Body of a dry vane pump: 0.5 bar, 2,800 rpm, up to 80 °C. Origin at the shaft, y up.

The steel rotor is 49 mm in diameter and 27.92 long, and needs 0.04 at each end. Its five graphite vanes, 17 deep, must stay half in their slots. Sweep about 30 cm³ a turn, with a 0.07 gap at the top, set by feeler.

Flat plates close both ends. The outer one has 7 mm air passages at (±41, 24). Above them, on top, go a G1/4 inlet at x = -41 and a G1/8 outlet at x = 41. Between these fit a relief valve that bleeds into the inlet: M10 x 1 screw, 7 mm ball, 5.8 mm spring seated 29 down.

Four M5 screws pass through at (±28, ±40). The shield behind has M5 threads at (0, 44) and (0, -40), and 4 mm dowels at (-14, 42) and (14, -40), to hold the cylinder alone during service.

The bore is 56, centred 3.43 below the shaft: that leaves 0.07 at the top and 6.93 at the bottom, and sweeps π x (31.43² - 24.5²) x 28 = 34 cm³, less 3 for the vanes. The length is 28.00.

Cast iron wears well under graphite and grows with the steel rotor, which keeps the end gaps when hot. It is sand-cast, drafted 1° both ways from the middle, then milled, with faces and bore finished to size. Four ribs on each side shed heat.

A 104 mm wide block on top holds the three ports. The valve's bleed is a groove, 5 wide and deep, milled in the outer face; the plate covers it, so no long cross-drilling is needed.

Screw holes are 5.5, which gives room to set the gap. The cylinder's own two screws are sunk 6 mm, so the outer plate lies flat over them. The dowel holes are tight only for their inner 10 mm. They are reamed through cylinder and shield together, once the gap is set and the cylinder's two screws are tight: made to size beforehand, they would fix the cylinder and leave no room to set the gap.

CAD program (build123d, mm):

```python
"""Cylinder."""

import math
from build123d import *

BLOCK_W = 104
BLOCK_LOW = 15
BLOCK_TOP = 55
BODY_W = 72
COOLING_RIBS = (-45.5, -30, -14.5, 1)
CYLINDER_L = 28
BORE_D = 56
OFFSET = 3.43
HEAD_SCREWS = [(x, y) for x in (-28, 28) for y in (-40, 40)]
CYLINDER_SCREWS, SUNK_D, SUNK = [(0, 44), (0, -40)], 9.5, 6  # tightened with a 0.07 feeler foil over the rotor
DOWELS = [(-14, 42), (14, -40)]
DOWEL_D = 4
DOWEL_FREE = 18
PORT_X, REGULATOR_X = 41, 16
G14, G18 = (13.16, 1.337, 11.8), (9.73, 0.907, 8.8)  # ISO 228 G1/4 and G1/8: major, pitch, tap drill
PORT_THREAD, PORT_DEPTH, PASSAGE_Y, PASSAGE_D = 12, 33, 24, 7
BLEED, BLEED_W = [(REGULATOR_X, 32), (-18, 32), (-PORT_X, PASSAGE_Y)], 5  # regulator to inlet
SEAT_D = 10
VALVE_DEPTH = 26
SPRING_DEPTH = 29
UP = (Align.CENTER, Align.CENTER, Align.MIN)
DOWN = (Align.CENTER, Align.CENTER, Align.MAX)
CUT = Mode.SUBTRACT


def slope(angle):
    return math.tan(math.radians(angle))


PASSAGES = [(-PORT_X, PASSAGE_Y), (PORT_X, PASSAGE_Y)]


def rounded(corners):
    """A face through corners (x, y, radius), counter-clockwise."""
    with BuildSketch() as s:
        Polygon(*[c[:2] for c in corners], align=None)
        for x, y, r in corners:
            fillet(s.vertices().sort_by_distance((x, y, 0))[0], r)
    return s.sketch


def turned(*profile):
    """A solid about z through (radius, z)."""
    with BuildPart() as p:
        with BuildSketch(Plane.XZ):
            Polygon(*profile, align=None)
        revolve(axis=Axis.Z)
    return p.part


def cylinder_casting(stock):
    """Drafted both ways from its middle, z = 0."""
    root, tip = BODY_W / 2, BLOCK_W / 2
    ribs = [corner for y in COOLING_RIBS for corner in ((root, y - 2.5, 3), (tip - 2, y - 2.5, 2), (tip - 2, y + 2.5, 2), (root, y + 2.5, 3))]
    half = ribs[1:] + [(root, BLOCK_LOW, 3), (tip, BLOCK_LOW, 3), (tip, BLOCK_TOP + 2, 3)]
    with BuildPart() as p:
        with BuildSketch():
            add(rounded(half + [(-x, y, r) for x, y, r in reversed(half)]))
        extrude(amount=CYLINDER_L / 2 + stock, taper=1)
        with Locations((0, -OFFSET)):
            Cone(BORE_D / 2 - 2.5, BORE_D / 2 - 2, CYLINDER_L / 2 + stock, align=UP, mode=CUT)
        mirror(about=Plane.XY)
    return p.part


def drilled(thread, drill, depth):
    """A tapped port, down from z = 0 to the drill's point."""
    return turned((0, 0), (thread / 2, 0), (thread / 2, -PORT_THREAD), (drill / 2, -PORT_THREAD), (drill / 2, -depth), (0, -depth - drill / 2 / slope(70)))


def top_port(x):
    return Plane((x, BLOCK_TOP, 0), x_dir=(1, 0, 0), z_dir=(0, 1, 0)).location


with BuildPart() as p:
    add(cylinder_casting(0))
    split(bisect_by=Plane.XZ.offset(-BLOCK_TOP))
    for places, d in (([(0, -OFFSET)], BORE_D), (HEAD_SCREWS + CYLINDER_SCREWS, 5.5), (DOWELS, DOWEL_D)):
        with Locations(*places):
            Hole(d / 2)
    for places, d, depth in ((CYLINDER_SCREWS, SUNK_D, SUNK), (DOWELS, BLEED_W, DOWEL_FREE)):
        with Locations(*[(*at, CYLINDER_L / 2) for at in places]):
            Cylinder(d / 2, depth, align=DOWN, mode=CUT)
    for x, (major, _, drill) in ((-PORT_X, G14), (PORT_X, G18)):
        with Locations(top_port(x)):
            add(drilled(major, drill, PORT_DEPTH), mode=CUT)
    with Locations(top_port(REGULATOR_X)):
        for d, depth in ((SEAT_D, PORT_THREAD), (SEAT_D - 1, VALVE_DEPTH), (6.5, SPRING_DEPTH)):
            Cylinder(d / 2, depth, align=DOWN, mode=CUT)
    face = Plane.XY.offset(CYLINDER_L / 2)
    with BuildSketch(face):
        with Locations(*PASSAGES):
            Circle(PASSAGE_D / 2)
        with Locations(BLEED[0]):
            Circle(BLEED_W / 2)
    extrude(amount=-CYLINDER_L / 2, mode=CUT)
    with BuildSketch(face):
        for a, b in zip(BLEED, BLEED[1:]):
            SlotCenterPoint((Vector(a) + Vector(b)) / 2, b, BLEED_W)
    extrude(amount=-BLEED_W, mode=CUT)

result = p.part
```
